- Holds the two switches that tell a hydraulic press when its upper ram is up or down.
- Datum: the press axis and the top of the roof sheet; x right, y back.
- A 12 mm rod at x = 206, y = -30 moves with the ram. It carries a 28 mm flag.
- Switches: M12 x 1, 56 mm long, 30 g, range 4 mm, each held by two nuts 17 mm across flats. They point along +x at y = -30, 270 mm and 41 mm above the roof, 1.5 mm off flag and rod. Each must shift 10 mm outward in height for setting.
- Footing: two M5 threads at x = 123 and 141, y = -30, in the steel crown under the roof sheet.
- Room: between the press cylinder, 203 mm in diameter, and x = 190.
- Shaken by 8 press strokes a minute; chlorine dust about.
- Yearly need: 60.

The switches weigh next to nothing; what matters is that their 1.5 mm gap stays put 270 mm above the roof. A flat strip of 3 mm sheet would sway at that height, so I fold it into an angle of 46 x 34 mm, 307 mm tall. It is laser-cut and bent from S235 and painted against the dust.

The 34 mm leg stands across the switches' line, with its outer face at x = 158, and carries both. One slot, 12.5 mm wide, serves them: its end centres lie 31 and 280 mm above the roof, so each switch can move 10 mm outward from its place. The slot runs 20 mm from the outer face of the wide leg, which leaves 17 mm inside for the nuts.

A second fold makes the foot, with two 5.5 mm holes over the crown's threads. The wide leg starts at x = 112 and so clears the cylinder by 11 mm.

The model, in OpenSCAD:

```openscad
// Sensor post. Lies on its wide leg: x runs right, y up from the roof, z toward the front.
// Its origin stands on the roof at x = 135, y = -10 from the press axis.
// ROOF_Z and SENSOR_ZS are heights above the floor.

$fn = 96;

RIGHT = 0;
FRONT = -90;
SIDES = [-1, 1];
CLEAR_5 = 5.5;
ROOF_Z = 1505;
SENSOR_POST_X = 135;
SENSOR_POST_W = 46;
SENSOR_POST_H = 307;
SENSOR_POST_FOLD = 34;
SENSOR_POST_T = 3;
SENSOR_IN = 20;
SENSOR_ZS = [1775, 1546];
SENSOR_HOLE = 12.5;
SENSOR_POST_BOLTS = [for (i = SIDES) SENSOR_POST_X - 3 + i * 9];

t = SENSOR_POST_T;
half = SENSOR_POST_W / 2;
eps = 0.01;

function arc(c, r, from, to, steps = 24) =
    [for (i = [0:steps]) let (a = from + (to - from) * i / steps)
        c + r * [cos(a), sin(a)]];

// A square fold of inside radius t, rising from a sheet on z = 0;
// at is the middle of its outer corner, outward the angle it faces.
module flange(at, outward, length, depth, t) {
    outer = 2 * t;
    centre = [-outer, outer];
    translate(at)
        rotate([0, 0, outward])
            rotate([90, 0, 0])
                linear_extrude(height = length, center = true)
                    polygon(concat(
                        [[-outer - eps, 0]],
                        arc(centre, outer, 270, 360),
                        [[0, depth], [-t, depth]],
                        arc(centre, outer - t, 360, 270),
                        [[-outer - eps, t]]
                    ));
}

module sensor_slot() {
    length = SENSOR_ZS[0] - SENSOR_ZS[1] + 20;
    middle = (SENSOR_ZS[0] + SENSOR_ZS[1]) / 2 - ROOF_Z;
    hull()
        for (i = SIDES)
            translate([half - t - eps, middle + i * length / 2, SENSOR_IN])
                rotate([0, 90, 0])
                    cylinder(d = SENSOR_HOLE, h = t + 2 * eps);
}

difference() {
    union() {
        translate([-half, 2 * t, 0])
            cube([SENSOR_POST_W - 2 * t, SENSOR_POST_H - 2 * t, t]);
        flange([half, SENSOR_POST_H / 2 + t, 0], RIGHT, SENSOR_POST_H - 2 * t, SENSOR_POST_FOLD, t);
        flange([-t, 0, 0], FRONT, SENSOR_POST_W - 2 * t, SENSOR_POST_FOLD, t);
    }
    sensor_slot();
    for (x = SENSOR_POST_BOLTS)
        translate([x - SENSOR_POST_X, -eps, SENSOR_IN])
            rotate([-90, 0, 0])
                cylinder(d = CLEAR_5, h = t + 2 * eps);
}
```
